A small quadcopter carries its battery on a deck above the main board; this is the deck's plate. Sizes are in mm from the aircraft's centre, nose toward -y, left toward +x.

- It rests on four posts, 5 across with M3 threads, at (±24.7, ±50).
- The pack is 105 x 34, weighs 180 g and sits centred at y = 10. Under full thrust it presses with 8 N.
- A 20 wide strap loops round plate and pack at y = -5 and is tightened by hand, so edges must not chafe it.
- The battery socket, 15.6 x 8.1, stands up through this level at (10.8, -55.7).
- Aerial tubes rise past both long sides: stay inside x = ±19.9 between y = 15 and 25.
- It must be light and must not conduct.

Yearly need: 2,000.

The aerials limit the width and the socket limits the front, while the posts stand outside that width. So the plate is a 39 x 100 mm rectangle with four slanting ears, 8.6 mm wide, that reach out to the posts. The front left ear passes the socket's corner at 0.6 mm.

I rout it from 2 mm glass-epoxy sheet, which insulates, and tumble it for the strap's sake. The rear posts carry 60% of the pack's 8 N, 2.4 N each: 2.4 x 9.5 / 5.7 = 4 MPa in an ear.

Nine cross slots of 28 x 4.2 mm save about 4 g. They leave 11 mm of width at each slot, so the pack bends the plate there with about 192 N mm / 7.3 mm³ = 26 MPa, still far below the laminate's strength of some 400. The strap goes round the long edges, between the ears.

CAD program (CadQuery, mm):

```python
"""Battery plate."""

import math

import cadquery as cq

M3_CLEAR = 3.2
DECK_T = 2
ROTORS = [("front right", -1, -1, 1, 86), ("front left", 1, -1, -1, 86), ("rear left", 1, 1, 1, 90), ("rear right", -1, 1, -1, 96)]
DECK_W, DECK_L, DECK_R = 39, 100, 3
DECK_POST, EAR_ROOT, EAR_R = (24.7, 50), (17, 44.5), 4.3
DECK_HOLES = [(sx * DECK_POST[0], sy * DECK_POST[1]) for _, sx, sy, _, _ in ROTORS]
SLOTS, SLOT_PITCH, SLOT_L, SLOT_W = 9, 10.5, 28, 4.2


def deck_blank():
    blank = cq.Workplane("XY").box(DECK_W, DECK_L, DECK_T, centered=(True, True, False))
    dx, dy = DECK_POST[0] - EAR_ROOT[0], DECK_POST[1] - EAR_ROOT[1]
    ear_l = 2 * math.hypot(dx, dy) + 2 * EAR_R
    for _, sx, sy, _, _ in ROTORS:
        ear = (
            cq.Workplane("XY")
            .center(sx * EAR_ROOT[0], sy * EAR_ROOT[1])
            .slot2D(ear_l, 2 * EAR_R, math.degrees(math.atan2(sy * dy, sx * dx)))
            .extrude(DECK_T)
        )
        blank = blank.union(ear)
    return (
        blank.edges("|Z")
        .filter(lambda e: abs(abs(e.Center().x) - DECK_W / 2) < 0.01 or abs(abs(e.Center().y) - DECK_L / 2) < 0.01)
        .fillet(DECK_R)
    )


def deck_slots():
    return cq.Workplane("XY").rarray(1, SLOT_PITCH, 1, SLOTS).slot2D(SLOT_L, SLOT_W).extrude(DECK_T)


plate = (
    deck_blank()
    .cut(deck_slots())
    .cut(cq.Workplane("XY").pushPoints(DECK_HOLES).circle(M3_CLEAR / 2).extrude(DECK_T))
)

result = plate
```
